Two of these tie the sides of a glider chair's base together, so 800 a year are needed. The sides are 38 mm boards standing on edge, with their inner faces 428 mm apart. Each side carries 840 N, hung 19 mm outside its outer face, which tries to tilt it.

The rear rail is also the end stop of the glide. A 38 mm wide lug under the seat strikes it at mid-length, on its front or its rear face, with about 1.2 kN. The lugs need a flat, upright face from 152 to 184 mm above the floor. The two faces must be 38 mm apart, since the lugs are spaced for that. At rest the seat frame hangs 225 mm above the floor over this rail.

Front and rear rails should be interchangeable. The base stands in rain, sun and frost.

A stop blow and a tilting side both ask for a tall rail. I use HDPE lumber of 38 × 136 on edge, with its top at 187 mm, so that its faces are flat up to 184 mm, where the rounded edges begin.

The blow bends it sideways: 1,200 × 428 / 4 = 128 Nm on 136 × 38² / 6 = 32,700 mm³ is 3.9 MPa, against 8.3 allowed. It gives about 4 mm, which softens the stop.

The hung load tilts each side by 840 × 38 = 32 Nm, or 16 Nm per rail. Three 5 × 70 screws enter each end at 47 mm pitch. The outer two are 94 mm apart, so they take about 170 N each.

It is one constant section with 3 mm rounded edges and square ends. The saw cuts it off and a jig places the pilots. It is the same from either end, so one piece serves front and rear.

The part in OpenSCAD (millimetres):

```openscad
// Cross rail. The origin is at its middle, 119 mm above the floor; x runs along the rail and z points up.

$fn = 96;

THICK = 38;
EDGE_R = 3;
BASE_X = 214;  // inner face of base side
RAIL_X = BASE_X + THICK;  // outer face of base side, where the screw heads lie
CROSS_H = 136;
CROSS_SCREW_PITCH = 47;
LONG_SCREW = [5, 70];  // diameter, length
PILOT = [[4, 3], [5, 3.5]];  // screw diameter, pilot diameter
PILOT_EXTRA = 1;

module pilots() {
    depth = LONG_SCREW[1] + PILOT_EXTRA;
    for (k = [-1, 0, 1])
        translate([RAIL_X - depth, 0, k * CROSS_SCREW_PITCH])
            rotate([0, 90, 0])
                cylinder(h = depth, d = lookup(LONG_SCREW[0], PILOT));
}

module rail() {
    difference() {
        rotate([90, 0, 90])
            linear_extrude(height = 2 * BASE_X, center = true)
                offset(r = EDGE_R)
                    square([THICK - 2 * EDGE_R, CROSS_H - 2 * EDGE_R], center = true);
        pilots();
        mirror([1, 0, 0]) pilots();
    }
}

rail();
```
